- Long wall of an open water tank that feeds a small pump. Two per tank, six a year.
- Datum: top of the tank's floor.
- The floor is 472 × 126, and the walls stand on it. The end walls are 6 thick and fit between the long ones, 114 apart and flush with their ends.
- A pump of 88 diameter stands in the tank and rises past its rim.
- Normal water depth is 70, and staff must see it when they fill the tank.
- Up to 1.18 L may come back on top of that, and must not spill.
- Still water, indoors; the tank is seen from the front through clear walls.

The height follows from the water that may come back. Round the pump, the free surface is 460 × 114 − π/4 × 88² = 46,400 mm², so 1.18 L needs 25.5 mm. With 26 above the normal depth, the wall is 96 high. It is 472 long, to cover both end walls.

It is routed from 6 mm acrylic sheet, which is clear and cements into a tight joint. Brim-full, the water bends it most at the floor. Even if the end walls gave no help, the stress would be ρgh³/6 divided by t²/6, or 0.24 MPa, so the thickness serves the cement joints more than the strength.

A line about 40 long and 0.2 deep is engraved at 70 mm as the filling mark. It can't wash off, and it shows through the clear wall.

CAD program (CadQuery, mm):

```python
"""Tank side, drawn lying flat: y is up, and y = 0 is its foot on the tank's floor."""

import math

import cadquery as cq

WALL = 6
TANK_L = 472
TANK_H = 102
TANK_WALL_H = TANK_H - WALL
FILL_MARK, FILL_MARK_L = 70, 40  # the mark's height and length; with 1.2 L pumped out, the water is still 44 deep, over the pump's impeller
TICK_TOOL = 1
TICK_DEPTH = 0.2
FROM_FRONT = (True, False, False)


def tick(length, y, top):
    """A line along x, engraved with a ball cutter into the face at z = top."""
    z = top + TICK_TOOL / 2 - TICK_DEPTH
    r = TICK_TOOL / 2
    end = length / 2
    d = r * math.sqrt(0.5)
    return (
        cq.Workplane("XY", origin=(0, y, z))
        .moveTo(-end - r, 0)
        .threePointArc((-end - d, d), (-end, r))
        .lineTo(end, r)
        .threePointArc((end + d, d), (end + r, 0))
        .close()
        .revolve(360, (0, 0, 0), (1, 0, 0))
    )


side = cq.Workplane("XY").box(TANK_L, TANK_WALL_H, WALL, centered=FROM_FRONT)
side = side.cut(tick(FILL_MARK_L, FILL_MARK, WALL))

result = side
```
